- Guards the right side of a laser welding head: the joints between its blocks and the foot of the fibre's collimator, up to z = 90.
- Datum: centre of the robot's tool flange, z up along its twist axis, y pointing away from the head. The head's flat side is at x = 22 and ends at z = 74.
- Fixed to the head by M5 threads at y = −136 and −116, z = −22 and 12.
- A hose fitting begins at y = −149. Beyond the head's flat side its bracket begins at y = −70, but the 5.5 mm radius in the corner between them reaches y = −75.5.
- Below z = −12 an electronics case stands at x = 34. It begins at y = −114 and runs on past the plate towards the twist axis.
- The forearm sweeps by as the head turns. Keep beyond 70 mm from the twist axis up to z = 32, beyond 87 mm at z = 52, and beyond 99 mm from z = 74 up, with straight lines between.
- Knocks of 200 N against fixtures; spatter.
- 30 a year.

The electronics case leaves 12 mm of depth. The plate takes 10 of them, in 6061-T6, milled and anodised like a head part that meets spatter.

It covers y = −146 to −76 and z = −32 to 90. That stays 3 mm off the hose fitting and 6 mm off the bracket's edge, but only 0.5 mm off the radius in the bracket's corner. The screws' play can take 0.25 mm of that, so the plate is held towards the hose fitting while they are tightened. The upper inner corner is cut back from y = −76 at z = 32 to y = −100 at z = 74, so the forearm passes. The cut's two corners are rounded to 8 mm, the inside one for the cutter.

Four M5 screws sit in counterbores 5.5 mm deep. Their 5 mm heads lie below the surface, because one of them reaches behind the case, 2 mm away, and 4.5 mm of metal stays under them.

A 200 N knock on the top edge, 16 mm above the head's last support, gives 3,200 / 767 = 4 MPa. Thickness is set by the screw heads, not by strength.

The part in build123d (millimetres):

```python
"""Head side plate."""

from functools import cache
from build123d import *

CLEAR = {3: 3.4, 4: 4.5, 5: 5.5, 6: 6.6, 8: 9, 10: 11, 12: 13.5, 16: 17.5}
SINK = {3: 6.5, 4: 7.5, 5: 10, 6: 11, 8: 15, 10: 18, 12: 20}  # counterbores
SIDE_PLATE_T, SIDE_PLATE_Y, SIDE_PLATE_Z = 10, (-146, -76), (-32, 90)
SIDE_PLATE_CUT = (-100, 32, 74)  # y, and z from and to: clears the forearm as the head turns
SIDE_PLATE_SCREWS = [(y, z) for y in (-136, -116) for z in (-22, 12)]
ADD, CUT = Mode.ADD, Mode.SUBTRACT
UP = Rot(0, 0, 0)


def rod(d, z0, z1, at=UP, spots=((0, 0),), mode=ADD):
    """Cylinders from z0 to z1 along the z axis of at."""
    with Locations(*[at * Pos(x, y, (z0 + z1) / 2) for x, y in spots]):
        Cylinder(d / 2, abs(z1 - z0), mode=mode)


def holes(at, spots, d, depth, above=0.0):
    """Holes into the face at; above clears what stands over that face."""
    rod(d, -depth, above, at, spots, CUT)


def outline(points, at=UP):
    """A sketch through (x, y) or (x, y, corner radius)."""
    with BuildSketch() as sketch:
        Polygon(*[p[:2] for p in points], align=None)
        for x, y, r in (p for p in points if len(p) > 2):
            fillet(sketch.vertices().sort_by_distance((x, y, 0))[0], r)
    face = sketch.sketch.face()
    return at * (face if face.normal_at().Z > 0 else -face)


@cache
def make_head_side_plate():
    """Drawn flat: its x and y are the brief's y and z. Its z = 0 lies on the head's side, x = 22, and z points outward."""
    top = Pos(0, 0, SIDE_PLATE_T)
    (y0, y1), (z0, z1) = SIDE_PLATE_Y, SIDE_PLATE_Z
    with BuildPart() as plate:
        extrude(outline([(y0, z0, 3), (y1, z0, 3), (y1, SIDE_PLATE_CUT[1], 8), (SIDE_PLATE_CUT[0], SIDE_PLATE_CUT[2], 8), (SIDE_PLATE_CUT[0], z1, 3), (y0, z1, 3)]), SIDE_PLATE_T)
        holes(top, SIDE_PLATE_SCREWS, CLEAR[5], SIDE_PLATE_T)
        holes(top, SIDE_PLATE_SCREWS, SINK[5], 5.5)
    return plate.part


result = make_head_side_plate()
```
